Please design the hollow shaft of a robot joint's motor. It carries magnets, gear input, brake and encoder, and spins at up to 3,200 rpm. Zero is the front bearing's rear face; negative is toward the gear.

- Two 6805 bearings (25 x 37 x 7), -7 to 0 and 36.5 to 43.5. Inner rings measure 28.8 mm outside.
- Gear input, -23.5 to -7, resting against the bearing: bore 25 mm, with a flat 11.9 mm from the axis as far as -11.5 and round from there on. Gear thrust pushes it both ways.
- Magnet ring: bore 51 mm, 6.5 to 29.5, bonded on.
- Brake disc, 43.5 to 61.8, and encoder ring, 61.8 to 66: bores 25.02 mm, to slip on. The disc has the same flat, from 48 on; the ring is held by an M2 set screw, which needs a flat under it.
- A slowly turning cable tube, 18 mm outside, runs through the middle. A V-ring on it keeps the grease out; its lip runs on the shaft's end face at -26.5, out to 23.6 mm diameter.

Torque is at most 5 N m, the brake's 4 N m included. Clean inside, greased at the gear end. 600 a year.

Everything slides on from one end or the other, so the diameters rise toward the magnets. I turn it from 55 mm C45 bar and drill it through at 19 mm, which leaves 0.5 mm all round the cable tube.

Both ends are 25.01 mm, a light press for the bearings and the gear input. They stop on 27.6 mm shoulders, which stay on the inner rings. The magnets' seat is 50.95 mm, leaving a gap for adhesive, with a 54 mm rim at one end to set their place.

A circlip groove at the gear input's outer face takes the thrust away from the bearing. Flats 0.6 mm deep drive the gear input and the brake disc; a standard keyway, 4 mm deep, would cut right through the 3 mm wall. Under the flats 2.4 mm remains, and 5 N m gives only about 3 MPa of shear there.

The part in CadQuery (millimetres):

```python
"""Large rotor shaft. The front bearing's rear face, the brief's zero, is at z = -2 here."""

import cadquery as cq

LEAD_IN = 0.5
PRESS = 0.02
BOND = 0.05
SEAL_W = 4
SHAFT_FLAT = 0.6
SHAFT_NOSE = 3
RUNNING_GAP = 0.5
RING_T = 1.2
RING_HUB = 3
READER_GAP = 0.3
INNER_SHOULDER = 1.3

# axes 1 to 3: size 32 gear set
face = 70
bearing_w = 15
spline_w = 14
cup_l = 24
stack = 23
overhang = 5.5
rotor_bore = 51
shield_t = 10
brake_h = 15
shaft_d, ball_w = 25, 7  # 6805
journal_d = 17  # 6803
groove, groove_w = 23.9, 1.3  # DIN 471

# the heights at which the parts stack up
tube_d = journal_d + 1
z_bearing = -face + SEAL_W + 1
z_web = z_bearing + bearing_w
z_spline = z_web + cup_l
z_cam = z_spline + 0.5
z_nose = z_cam - SHAFT_NOSE
z_motor = z_spline + spline_w
z_ball = z_motor + 3
z_wall = z_ball + ball_w
z_stack = z_wall + 1 + overhang
z_shield = z_stack + stack + overhang + 1.5
z_brake = z_shield + shield_t
z_reader = z_brake + brake_h
z_motor_ring = z_reader + READER_GAP
z_output_ring = z_motor_ring + RING_HUB + RING_T + RUNNING_GAP

# A half section (r, z) revolved about z.
bore = tube_d / 2 + RUNNING_GAP
journal = (shaft_d + PRESS / 2) / 2
shoulder = shaft_d / 2 + INNER_SHOULDER
seat = (rotor_bore - BOND) / 2
rim = rotor_bore / 2 + 1.5
low, high = z_nose, z_output_ring - RUNNING_GAP
rotor_shaft_section = [
    (bore, low),
    (journal - LEAD_IN, low),
    (journal, low + LEAD_IN),
    (journal, z_wall),
    (shoulder, z_wall),
    (shoulder, z_stack - 2),
    (rim, z_stack - 2),
    (rim, z_stack),
    (seat, z_stack),
    (seat, z_stack + stack - LEAD_IN),
    (seat - LEAD_IN, z_stack + stack),
    (shoulder, z_stack + stack),
    (shoulder, z_shield),
    (journal, z_shield),
    (journal, high - LEAD_IN),
    (journal - LEAD_IN, high),
    (bore, high),
]
shaft = cq.Workplane("XZ").polyline(rotor_shaft_section).close().revolve(360, (0, 0, 0), (0, 1, 0))

# Circlip groove
shaft = shaft.cut(
    cq.Workplane("XY", origin=(0, 0, z_cam - groove_w))
    .circle((shaft_d + 1) / 2)
    .circle(groove / 2)
    .extrude(groove_w)
)

# Where the shaft has its flats: under the wave generator, and under brake disc and encoder ring.
flat_spans = [(z_nose, z_motor - 1), (z_brake + 1, z_output_ring)]
for low, high in flat_spans:
    shaft = shaft.cut(
        cq.Workplane("XY", origin=(-shaft_d / 2, 0, low))
        .rect(2 * SHAFT_FLAT, shaft_d)
        .extrude(high - low)
    )

result = shaft
```
